An indoor driverless vehicle needs its four lower body corners closed, 800 pieces a year, against knocks from trolleys and shoes; they carry none of its weight. Measured from the floor and from the two outer faces that meet at the corner, the piece joins a floor plate at 120 to 128 mm and a shelf at 271 to 273 mm, whose edges both lie 2 mm inside the faces and turn the corner at 28 mm radius. Flat side panels, flush with the outer faces, begin 34 mm from the corner and reach from 25 to 274.5 mm, and at two of the corners a scanner body, also with a 28 mm corner radius, stands 3 mm inside the faces under the shelf.

Only 3 mm is free between the outer face and the scanner, so the corner has to be a thin skin. I take 2 mm DC01 sheet: it fills the step outside the two plates and leaves 1 mm to the scanner.

The blank is laser cut and rolled to 28 mm inside radius, so it lies against both plate edges and can be welded there. Outside this gives 30 mm, with no sharp corner for shins.

Each leg ends 33 mm from the corner, after 3 mm of flat. That leaves a 1 mm seam to the panel, and the flat lets the two surfaces line up. The height is 249.5 mm, from 25 to 274.5 mm, so both ends run level with the panels. A pressed corner would need a tool that 800 plain pieces do not justify.

CAD program (CadQuery, mm):

```python
"""Corner post. The two outer faces meet at x = y = 0; z = 0 is at half its height, 149.75 above the floor."""

import cadquery as cq

CORNER = 30
POST_W = 33
SKIRT_Z = 25
SILL_Z = 273
SHEET_T = 2
PANEL_T = 1.5

POST_H = SILL_Z + PANEL_T - SKIRT_Z

result = (
    cq.Workplane("XY")
    .moveTo(POST_W, 0)
    .lineTo(CORNER, 0)
    .tangentArcPoint((0, CORNER), relative=False)
    .lineTo(0, POST_W)
    .lineTo(SHEET_T, POST_W)
    .lineTo(SHEET_T, CORNER)
    .tangentArcPoint((CORNER, SHEET_T), relative=False)
    .lineTo(POST_W, SHEET_T)
    .close()
    .extrude(POST_H / 2, both=True)
)
```
